An infrared obstacle sensor for a toy drone has a two-piece housing, and this is the lower piece, 200,000 a year. From the centre of its underside, z up and -y forward, the upper piece meets it at z 8.4 on an outline of 26.4 x 30.6 mm, and four 3 mm diodes look out level through that joint, one in the middle of each side; a 22 x 26 mm circuit board must rest at z 3.0, clamped by 1.7 mm screws that come up from a mounting foot below at (6, -9.2) and (-6, 7.2). Behind y 10.2 the upper piece stands 0.4 mm proud of that outline at the sides and back, and the foot's top is cut down to z -0.45. A four-pin plug, 10.2 x 2.5 mm, passes down through the floor at y -4.6. Loads are only the screws' clamping and handling.

The diodes sit on the joint, so each port is split: half of every 3.1 mm hole lies in this rim. That lets the mould open straight along z without side cores, and the diodes drop in with the board. Material is ABS, injection moulded, with 1.1 mm walls.

Four tubular bosses, about 4.1 mm across, rise from the floor to z 3.0. Two surround the screws, so the clamping force goes straight down through them and does not bend the floor. The other two, at the mirrored positions, support the board's remaining corners. All four have 1.9 mm holes.

The plug's opening is 10.8 x 3.1 mm, which leaves about 0.3 mm on each side. Raised rings 5.6 mm across surround the ports. The long lower edges are rounded at 3.8 mm, and the rear 5 mm stands 0.4 proud as a band.

The model, in build123d:

```python
"""Head bottom. Its underside, the brief's z 0, lies at z 42 here; x and y are the brief's."""

import functools
import math
from build123d import *

WALL = 1.1
DRAFT, PIN_DRAFT = 1.0, 0.6
CLEAR_17 = 1.9
HEAD = (26.4, 30.6)
HEAD_LOW = 42
HEAD_SEAM = 50.4
HEAD_ROUND = 3.8
BAND_FROM, BAND_PROUD = 10.2, 0.4
SCORE_Y, SCORE = -11.9, (0.5, 0.2)  # the line round the head's front: wide, deep
PORT_D = 3.1
PORT_RING = (5.6, 0.4)
HEAD_SCREWS = [(6, -9.2), (-6, 7.2)]
HEAD_PEGS = [(-6, -9.2), (6, 7.2)]
HEAD_BOARD_Z = 45
HEAD_PLUG_Y = -4.6
PIN_PITCH = 2.54


def lean(height, angle=DRAFT):
    return abs(height) * math.tan(math.radians(angle))


def rectangle(x0, x1, y0, y1, radius=0):
    return [(x0, y0, radius), (x1, y0, radius), (x1, y1, radius), (x0, y1, radius)]


def outline(corners, z=0.0, inset=0.0):
    """A wire through anticlockwise corners (x, y, radius), moved inward by inset."""
    points, runs = [Vector(x, y, z) for x, y, _ in corners], []
    for k, (_, _, radius) in enumerate(corners):
        into, out = (points[k] - points[k - 1]).normalized(), (points[(k + 1) % len(points)] - points[k]).normalized()
        turn = math.atan2(into.cross(out).Z, into.dot(out))
        inward = Vector(0, 0, 1).cross(into + out).normalized()
        tip = points[k] + inward * (inset / math.cos(turn / 2))
        radius = radius and max(radius - math.copysign(1, turn) * inset, 0.4)
        leg = radius * abs(math.tan(turn / 2))
        runs.append((tip - into * leg, tip + inward * math.copysign(radius / math.cos(turn / 2) - radius, turn), tip + out * leg))
    edges = []
    for k, run in enumerate(runs):
        if corners[k][2]:
            edges.append(Edge.make_three_point_arc(*run))
        edges.append(Edge.make_line(run[2], runs[(k + 1) % len(runs)][0]))
    return Wire(edges)


def prism(corners, *levels, ruled=True):
    """The outline lofted through levels (z, inset)."""
    return Solid.make_loft([outline(corners, z, inset) for z, inset in levels], ruled)


def block(x0, x1, y0, y1, z0, z1):
    return Solid.make_box(abs(x1 - x0), abs(y1 - y0), abs(z1 - z0), Plane((min(x0, x1), min(y0, y1), min(z0, z1))))


def pin(at, d, root, tip, draft=PIN_DRAFT):
    """A drafted boss, or the core pin of a hole, that is d across at its tip."""
    plane = Plane((*at, root), z_dir=(0, 0, tip - root))
    if not draft:
        return Solid.make_cylinder(d / 2, abs(tip - root), plane)
    return Solid.make_cone(d / 2 + lean(tip - root, draft), d / 2, abs(tip - root), plane)


def rod(start, way, d, length):
    return Solid.make_cylinder(d / 2, length, Plane(start, z_dir=way))


PORTS = [(0, -1, HEAD[1] / 2), (1, 0, HEAD[0] / 2), (0, 1, HEAD[1] / 2), (-1, 0, HEAD[0] / 2)]


def head_box(z, inset=0.0, front=-HEAD[1] / 2, proud=0.0):
    """The head from its seam to z, with rounded long edges."""
    way, half = math.copysign(1, z - HEAD_SEAM), HEAD[0] / 2 + proud
    with BuildPart() as box:
        add(prism(rectangle(-half, half, front, HEAD[1] / 2 + proud), (HEAD_SEAM, inset), (z + way * (proud - inset), inset + lean(z - HEAD_SEAM))))
        fillet(box.edges().group_by(Axis.Z)[-1 if way > 0 else 0].filter_by(Axis.Y), HEAD_ROUND + proud - inset)
        if not inset:
            ends = box.faces().sort_by(Axis.Y)
            fillet([e for f in (ends[0], ends[-1]) for e in f.edges() if abs(e.center().Z - HEAD_SEAM) > 0.1], 0.9)
    return box.part


def port_holes():
    return [rod((x * (reach - 2), y * (reach - 2), HEAD_SEAM), (x, y, 0), PORT_D, 4) for x, y, reach in PORTS]


def head_half(z):
    with BuildPart() as half:
        add([head_box(z), head_box(z, 0, BAND_FROM, BAND_PROUD)])
        rings = [rod((x * (reach - 0.6), y * (reach - 0.6), HEAD_SEAM), (x, y, 0), PORT_RING[0], 0.6 + PORT_RING[1] + BAND_PROUD * (y > 0)) for x, y, reach in PORTS]
        add([ring & block(-20, 20, -20, 20, HEAD_SEAM, z) for ring in rings])
        score = block(-20, 20, SCORE_Y - SCORE[0] / 2, SCORE_Y + SCORE[0] / 2, HEAD_SEAM, 2 * z - HEAD_SEAM) - head_box(z, SCORE[1])
        add([head_box(z, WALL), *port_holes(), score], mode=Mode.SUBTRACT)
    return half.part


@functools.cache
def make_head_bottom():
    with BuildPart() as bottom:
        add(head_half(HEAD_LOW))
        add([pin(at, CLEAR_17 + 2 * WALL, HEAD_LOW + 0.5, HEAD_BOARD_Z) for at in HEAD_SCREWS + HEAD_PEGS])
        add([pin(at, CLEAR_17, HEAD_LOW - 1, HEAD_BOARD_Z + 1, 0) for at in HEAD_SCREWS + HEAD_PEGS], mode=Mode.SUBTRACT)
        with Locations((0, HEAD_PLUG_Y, HEAD_LOW)):
            Box(4 * PIN_PITCH + 0.6, PIN_PITCH + 0.6, 2 * WALL + 0.2, mode=Mode.SUBTRACT)
    return bottom.part


result = make_head_bottom()
```
